This part keeps dust and splashes out of a cable duct on a robot, to IP54, between a flat steel plate and a cast cover that is removed for repairs. In the plate's plane, from the shoulder axis, the cover's rim has corners at (355, 20), (262, -91), (-10, -66), (-54, -29), (-58, 19), (-18, 67) and (265, 96) mm. Its wall is 5 mm wide. Four M6 screws pass through bosses inside the wall, which taper to a width of 21 mm at the rim, at (62, -58), (62, 61), (196, -70) and (196, 75). When tightened, cover and plate stand 0.8 mm apart. Cables run through the middle, which must stay open. We need 1,500 a year.

NBR sheet stands up to the grease and dust round a robot, and a steel-rule die cuts the whole outline with all its holes in one stroke. The sheet is 1 mm thick, so the 0.8 mm gap squeezes it by a fifth.

The outside follows the cover's rim. A strip 6 mm wide runs under the 5 mm wall, with 1 mm to spare inside for misplacement. The screws stand about 14 mm in from the rim, too far for so narrow a strip to reach. The inner edge therefore steps round each one, 10 mm to either side and 10 mm past its centre. These lugs lie under the cover's bosses, keep them from tilting and hold the gasket in place while the cover goes on.

The screw holes are 6.3 mm, which leaves nearly 7 mm of rubber round them. Inner corners have a 3 mm radius, so that they don't start a tear.

The model, in CadQuery:

```python
"""Duct gasket."""

import math
import cadquery as cq

PY = (0, 1, 0)
PZ = (0, 0, 1)


def sin(angle):
    return math.sin(math.radians(angle))


def cos(angle):
    return math.cos(math.radians(angle))


def box_of(u0, u1, v0, v1):
    return [(u0, v0), (u1, v0), (u1, v1), (u0, v1)]


def on_plane(plane, spots):
    return [plane.toWorldCoords(s).toTuple()[:2] for s in spots]


def inset(corners, by):
    """The same outline, each side moved inward."""
    points = [cq.Vector(*c) for c in corners]
    turn = math.copysign(1, sum(a.cross(b).z for a, b in zip(points, points[1:] + points[:1])))
    moved = []
    for a, b, c in zip(points[-1:] + points, points, points[1:] + points[:1]):
        m, n = (cq.Vector(0, 0, turn).cross(side.normalized()) for side in (b - a, c - b))
        moved.append((b + (m + n) * (by / (1 + m.dot(n)))).toTuple()[:2])
    return moved


def facets_on(plane, facets):
    """Flat faces (outward way, a point), as seen from a cover's seam."""
    axes = (plane.xDir, plane.yDir, plane.zDir)
    return [
        (cq.Vector(*(cq.Vector(*way).normalized().dot(a) for a in axes)), plane.toLocalCoords(cq.Vector(*at)))
        for way, at in facets
    ]


def footprint(facets):
    """The outline in which a faceted cover meets its seam."""
    points = [cq.Vector(*c) for c in box_of(-900, 900, -900, 900)]
    for way, at in facets:
        kept = []
        for a, b in zip(points, points[1:] + points[:1]):
            da, db = way.dot(a - at), way.dot(b - at)
            if da <= 0:
                kept.append(a)
            if da * db < 0:
                kept.append(a + (b - a) * (da / (da - db)))
        points = kept
    return [(p.x, p.y) for p in points]


def notched(corners, screws, half):
    """A counter-clockwise outline, led round the inner side of the screws that stand near it."""
    points = []
    for a, b in zip(corners, corners[1:] + corners[:1]):
        side = cq.Plane((*a, 0), cq.Vector(*b) - cq.Vector(*a), PZ)
        seen = [side.toLocalCoords(cq.Vector(*s)) for s in screws]
        near = sorted((p.x, p.y + half) for p in seen if p.y < 2 * half)
        path = [(0, 0)]
        for u, v in near:
            path += [(u - half, 0), (u - half, v), (u + half, v), (u + half, 0)]
        points += on_plane(side, path)
    return points


SHOULDER_X, SHOULDER_Z = 150, 565
GASKET_T = 1
TUNNEL_END = 222
DUCT_SLOPE, DUCT_PLATE_T = 50, 6
DUCT_PLANE = cq.Plane(
    (SHOULDER_X, TUNNEL_END + DUCT_PLATE_T, SHOULDER_Z), (-cos(DUCT_SLOPE), 0, -sin(DUCT_SLOPE)), PY
)
DUCT_FACETS = facets_on(DUCT_PLANE, [
    (PY, (0, 302, 0)), ((0, 0.05, -1), (0, 220, 306)), ((-1, 0.05, 0), (-94, 220, 0)), ((-0.64, 0.05, 0.66), (-94, 220, 424)), ((0, 0.05, 1), (0, 220, 622)),
    ((0.7, 0.05, 0.7), (190, 220, 605)), ((1, 0.05, 0), (207, 220, 0)), ((0.82, 0.05, -0.57), (207, 220, 530)), ((0.6, 1, 0.7), (150, 296, 565)), ((0.82, 1, -0.57), (110, 302, 450)), ((-0.64, 1, 0.66), (20, 302, 495))])
DUCT_FOOT = footprint(DUCT_FACETS)
DUCT_SCREWS = [(62, -58), (62, 61), (196, -70), (196, 75)]
DUCT_SCREW_D = 6


def rounded(corners, radius):
    """A sketch of an outline with rounded corners."""
    return cq.Sketch().polygon([*corners, corners[0]]).vertices().fillet(radius).reset()


window = (
    cq.Workplane("XY")
    .placeSketch(rounded(notched(inset(DUCT_FOOT, 6), DUCT_SCREWS, 10), 3))
    .extrude(GASKET_T)
)
screw_holes = (
    cq.Workplane("XY")
    .pushPoints(DUCT_SCREWS)
    .circle((DUCT_SCREW_D + 0.3) / 2)
    .extrude(GASKET_T)
)

result = (
    cq.Workplane("XY")
    .placeSketch(rounded(DUCT_FOOT, 6))
    .extrude(GASKET_T)
    .cut(window)
    .cut(screw_holes)
)
```
